Design the rear end of a small oil tank in the base of a mist collector. The tank's body is a U-shaped trough of 3 mm steel, open at both ends and 500 wide outside. Its underside is 63 above the ground and its upper edges are at 317, where they meet the underside of the sump floor. The cabinet's floor plate lies below, with its top at 3, and nothing yet holds the trough up off it.

The joints to trough and sump must be oil-tight and airtight. With the inlet shut there is 4.7 kPa of suction in the tank and room air outside. If the pump fails, tank and sump can hold 160 l of oil, about 1.4 kN, of which this end may have to carry half. All ports are in the front end, the trough and the sump floor. Neat cutting oil wets the inside all the time. Quantity: 60 a year.

Two things are missing at this end of the trough, a closure and a support. One flat plate gives both.

It measures 500 x 314 x 3 mm and stands on the floor plate. The lower 60 mm are the tank's foot, and the rest closes the trough up to the sump floor. With 700 N on a section of 500 x 3, the foot sees 0.5 N/mm², so separate legs would add parts for nothing.

The plate is laser cut from S235, seal welded and powder coated with the base. At 3 mm it matches the trough, which suits a tight weld between the two. Strength doesn't decide the thickness: the panel above the trough's floor is 251 high, and suction gives it at most 0.75 x 0.0047 x 251² / 3² = 25 N/mm².

It has no holes, since every port is elsewhere.

The model, in build123d:

```python
"""Tank rear, drawn flat: y points up in the tank, and the origin, in the middle of the face toward the trough, is 160 above the ground."""

from build123d import *

WELD_PLAY = 0.2  # of a spigot or tab in the hole that places it for welding
WALL = 3
SOCKET_D = 30
GUTTER_Z = 320
TANK_W = 500
TANK_TOP_Z = GUTTER_Z - WALL


def plate(w, h, t, holes=(), windows=(), corner=0):
    """A cut rectangle about its middle. Holes are (x, y, d), windows (x, y, width, height, radius)."""
    with BuildPart() as part:
        with BuildSketch() as blank:
            Rectangle(w, h)
            if corner:
                fillet(blank.vertices(), corner)
            for x, y, d in holes:
                with Locations((x, y)):
                    Circle(d / 2, mode=Mode.SUBTRACT)
            for x, y, width, height, radius in windows:
                with Locations((x, y)):
                    RectangleRounded(width, height, radius, mode=Mode.SUBTRACT)
        extrude(amount=t)
    return part.part


def holes_at(points, d, rise=0):
    return [(x, y + rise, d) for x, y in points]


ports = ()

result = plate(TANK_W, TANK_TOP_Z - WALL, WALL, holes_at(ports, SOCKET_D + WELD_PLAY, -GUTTER_Z / 2))
```
